- Closes the middle of the nose of a winch-carriage hull and carries its bumper and camera cradle.
- Datum: x forward from the hull's origin, z up from the belly's underside, y from the middle.
- Two chassis plates, at y = 100 to 110 on each side, end on the line (613, 6), (851, 244), (915, 389), (915, 846), with corners rounded to 12 mm. The plates stop at z = 836; the strip lies on the whole line, up to the roof.
- Side panels meet its long edges at y = ±120.
- Bumper, 220 wide and 398 high, centred at z = 633: M10 screws at z = 529 and 775.
- Behind it, at z = 710, is a rope sheave that a hand must reach for a rope change.
- A rope guard, 160 wide and 47 high, is fixed to the bumper's 3 mm backing plate and stands in the strip's thickness at z = 710. It comes out forward with the plate.
- Camera cradle, centred on the short sloping face: four M10 at ±41 across and ±32 along, and three nuts 28 mm over corners at 84 mm pitch.
- The six M10 screws of bumper and cradle go into weld nuts DIN 929, tacked to the strip's inner face.
- The mainline's lug, a 25 mm plate, is welded to the middle of the lowest face. A 12 mm web behind it ties it to the chassis plates.
- Knocks from stems and branches; three a year.

One strip bent twice follows the chassis plates and leaves no cross seam where stems strike. I use 4 mm S355, laser cut and folded on the brake by about 21 and 24 degrees. The inside radius of 8 mm is smaller than the plates' 12 mm corners, so the strip lies on their straight edges. At 240 mm wide it stands 10 mm past each chassis plate.

A window of 170 × 140 mm, centred at z = 680, lets a hand in to the sheave. It ends at z = 750, so the upper bumper screw at 775 still has metal round it, and the bumper hides it all. Left square from the laser, the window's edges would cut that hand, so they are broken by 0.3 mm on both faces before painting.

The bumper and cradle screws get 12.5 mm holes, which take the centring collars of their weld nuts. Clearance holes of 11 mm would suit the screws, but are 1.5 mm too small for those collars. Three 32 mm holes swallow the camera and lamp nuts, so the cradle can sit flat on the strip.

CAD program (CadQuery, mm):

```python
"""Nose strip."""

import math
import cadquery as cq

KEEL_HALF = 120
BELLY_T = 6
SKIN_T = 4
ROOF_Z = 846
SIDE_FOOT = 54
NOSE = [(840, ROOF_Z), (840, 405), (788, 287), (555, SIDE_FOOT)]  # the side plate's front edge
PROW = 75  # how far the middle of nose and tail stands out
BUMPER_Z = 633
BUMPER_SCREWS = (-104, 142)
POD_EYES = (-84, 0, 84)
CRADLE_SCREWS, STUD_WAY = [(x, y) for x in (-41, 41) for y in (-32, 32)], 32
ROPE_WINDOW, ROPE_WINDOW_Z = (170, 140), 680  # in nose and tail; a hand reaches the guide sheave through it
NUT_HOLE = 12.5  # takes the centring collar of a weld nut DIN 929 M10
EDGE_BREAK = 0.3  # the window's edges, which a hand meets, are broken so before painting


def polar(centre, radius, angle):
    return (centre[0] + radius * math.cos(math.radians(angle)), centre[1] + radius * math.sin(math.radians(angle)))


def heading(a, b):
    return math.degrees(math.atan2(b[1] - a[1], b[0] - a[0]))


def beside(points, distance):
    """A polyline moved to its right."""
    ways = [heading(a, b) for a, b in zip(points, points[1:])]
    turns = [(b - a + 180) % 360 - 180 for a, b in zip(ways[:1] + ways, ways + ways[-1:])]
    return [polar(p, distance / math.cos(math.radians(t / 2)), w + t / 2 - 90) for p, w, t in zip(points, ways[:1] + ways, turns)]


def folded(points, thickness, radius, half_width):
    """A bent sheet that lies to the right of a polyline which turns left."""
    outer = beside(points, thickness)
    sheet = cq.Workplane("XZ").polyline(points + outer[::-1]).close().extrude(half_width, both=True)
    for corners, r in ((points[1:-1], radius), (outer[1:-1], radius + thickness)):
        for x, z in corners:
            sheet = sheet.edges(cq.selectors.NearestToPointSelector((x, 0, z))).fillet(r)
    return sheet


KEEL = beside(NOSE[::-1], PROW)[::-1]  # the nose's middle line, from the roof down
KEEL[-1] = (KEEL[-1][0] + BELLY_T - KEEL[-1][1], BELLY_T)
POD = cq.Plane(
    origin=((KEEL[1][0] + KEEL[2][0]) / 2, 0, (KEEL[1][1] + KEEL[2][1]) / 2),
    xDir=(0, 1, 0),
    normal=(KEEL[1][1] - KEEL[2][1], 0, KEEL[2][0] - KEEL[1][0]),
)

front = KEEL[0][0]
rope_window = (
    cq.Workplane("YZ", origin=(front, 0, ROPE_WINDOW_Z))
    .rect(*ROPE_WINDOW)
    .extrude(SKIN_T)
    .edges("|X")
    .fillet(15)
)
window_box = cq.selectors.BoxSelector(
    (front - 1, -ROPE_WINDOW[0] / 2 - 1, ROPE_WINDOW_Z - ROPE_WINDOW[1] / 2 - 1),
    (front + SKIN_T + 1, ROPE_WINDOW[0] / 2 + 1, ROPE_WINDOW_Z + ROPE_WINDOW[1] / 2 + 1),
)

part = folded(KEEL[::-1], SKIN_T, 8, KEEL_HALF).cut(rope_window)
part = part.edges(window_box).edges("not |X").chamfer(EDGE_BREAK)

bumper_holes = (
    cq.Workplane("YZ", origin=(front, 0, BUMPER_Z))
    .pushPoints([(0, z) for z in BUMPER_SCREWS])
    .circle(NUT_HOLE / 2)
    .extrude(SKIN_T)
)
pod_holes = cq.Workplane(POD).pushPoints([(y, 0) for y in POD_EYES]).circle(STUD_WAY / 2).extrude(SKIN_T)
cradle_holes = cq.Workplane(POD).pushPoints(CRADLE_SCREWS).circle(NUT_HOLE / 2).extrude(SKIN_T)

result = part.cut(bumper_holes).cut(pod_holes).cut(cradle_holes)
```
